One side of a camera head's housing is open for assembly and has to be closed against dust and fingers. The opening's rim is 116 mm wide and runs from 42 mm below the tilt axis to 70 mm above, with 14 mm corners. Inside it the room is 110 mm wide, from 34 below to 67 above, with 22 mm corners. M3 threads stand 7 mm in from each outer edge at the four corners. A motor on its plate sticks out 27.5 mm past the rim, between 21 mm behind and 27 mm ahead of the axis and from 5 mm below to 38 mm above it. Its pulley and the leads reach up to 18 mm past the rim, within 50 mm of the axis. The head pans over a fixed round collar, 66 mm across and centred below the tilt axis; its top is 0.5 mm under the housing, and it reaches 3 mm past the rim. The part carries no load, is in plain view in a studio, and comes off for service. 150 a year are needed.

The motor needs the most depth, and it sits near the middle, so the cover can shrink toward its outer face. It starts at the full 116 × 112 mm rim, runs straight for 14 mm and then tapers to a face of 74 × 88 mm at 36 mm depth. That leaves about 6 mm over the motor plate.

Tapering on all four sides would mean welded corners in sheet, and a mould would not pay at this volume. Printed in PA12 powder the shape needs no tool; it is then smoothed and painted to suit a visible part.

The wall is 2.5 mm. A lip 2 mm high enters the housing's room with 0.3 mm a side, so the cover finds its place before the screws go in. The four M3 cap screws sit in 6 mm wells with 5 mm of plastic under their heads, and bosses round the wells keep the inside closed.

A plain lower edge could rub on the collar when the head pans: play in the screw holes (0.2 mm), the print's tolerance (0.3 mm) and paint (0.1 mm) can add up to 0.6 mm, and the gap would be 0.5 mm. So the cover's underside has a relief 0.5 mm deep over the collar, 32 mm wide and running 4 mm out from the rim. That doubles the gap to 1 mm, of which 0.4 mm stays at worst, and leaves 2 mm of wall.

The part in build123d (millimetres):

```python
"""Head cover. The origin lies on the tilt axis in the rim's plane; y is up, so the heights named Z run along y, and the depth runs toward -z."""

from build123d import *

CLEAR = {3: 3.4, 4: 4.5, 5: 5.5, 6: 6.6, 8: 9}  # ISO 273 medium
CAP_HEAD = {3: 5.5, 4: 7, 5: 8.5, 6: 10}  # ISO 4762
LEAD_IN = 0.5
HEAD_L, HEAD_Z, HEAD_CORNER = 116, (-42, 70), 14
HEAD_WALL, HEAD_FLOOR, ROOM_CORNER = 3, 8, 22
COVER_STRAIGHT, COVER_DEPTH, COVER_FACE_L, COVER_FACE_Z, COVER_FACE_CORNER = 14, 36, 74, (-40, 48), 10
COVER_WALL, COVER_SCREW_IN, COVER_SEAT = 2.5, 7, 5
RELIEF_W, RELIEF_REACH, RELIEF_DEPTH = 32, 4, 0.5  # over the fixed collar; its reach is measured from the rim


def corners(length, width, x=0, y=0):
    return [(x + i * length / 2, y + j * width / 2) for i, j in ((-1, -1), (1, -1), (1, 1), (-1, 1))]


COVER_SCREWS = corners(HEAD_L - 2 * COVER_SCREW_IN, HEAD_Z[1] - HEAD_Z[0] - 2 * COVER_SCREW_IN, 0, sum(HEAD_Z) / 2)


def span(x, y, radius=0, plane=Plane.XY):
    """A rectangle between two x and two y."""
    with BuildSketch(plane) as sketch:
        with Locations((sum(x) / 2, sum(y) / 2)):
            if radius:
                RectangleRounded(x[1] - x[0], y[1] - y[0], radius)
            else:
                Rectangle(x[1] - x[0], y[1] - y[0])
    return sketch.sketch


def about(size, middle=0):
    return middle - size / 2, middle + size / 2


def level(z):
    return Plane.XY.offset(z)


def circles(points, diameter, plane=Plane.XY):
    with BuildSketch(plane) as sketch:
        with Locations(*points):
            Circle(diameter / 2)
    return sketch.sketch


CUT = Mode.SUBTRACT


def head_room(plane, inset=0):
    wall = HEAD_WALL + inset
    return span(about(HEAD_L - 2 * wall), (HEAD_Z[0] + HEAD_FLOOR + inset, HEAD_Z[1] - wall), ROOM_CORNER - inset, plane)


def cover_sections(wall):
    """Rim, shoulder and face of the cover, or of the room inside it."""
    rim = (about(HEAD_L - 2 * wall), (HEAD_Z[0] + wall, HEAD_Z[1] - wall), HEAD_CORNER - wall)
    face = (about(COVER_FACE_L - wall), (COVER_FACE_Z[0] + wall, COVER_FACE_Z[1] - wall / 2), COVER_FACE_CORNER - wall / 2)
    return [span(*rim), span(*rim, level(wall / 2 - COVER_STRAIGHT)), span(*face, level(wall - COVER_DEPTH))]


with BuildPart() as room:
    loft(cover_sections(COVER_WALL), ruled=True)
    extrude(circles(COVER_SCREWS, 11), -COVER_DEPTH, mode=CUT)  # screw bosses
    extrude(span(about(HEAD_L), HEAD_Z), -COVER_WALL, mode=CUT)  # rim flange
with BuildPart() as cover:
    loft(cover_sections(0), ruled=True)
    fillet(cover.edges().group_by(Axis.Z)[0], 3)
    extrude(head_room(Plane.XY, 0.3), 2)  # lip that locates in the housing
    chamfer(cover.edges().group_by(Axis.Z)[-1], LEAD_IN)
    add(room.part, mode=CUT)
    extrude(head_room(level(2), 2), -2 - COVER_WALL, mode=CUT)
    extrude(circles(COVER_SCREWS, CLEAR[3]), -COVER_SEAT, mode=CUT)
    extrude(circles(COVER_SCREWS, CAP_HEAD[3] + 0.5, level(-COVER_SEAT)), -COVER_DEPTH, mode=CUT)
    extrude(span(about(RELIEF_W), about(2 * RELIEF_DEPTH, HEAD_Z[0])), -RELIEF_REACH, mode=CUT)  # clears the collar as the head pans

result = cover.part
```
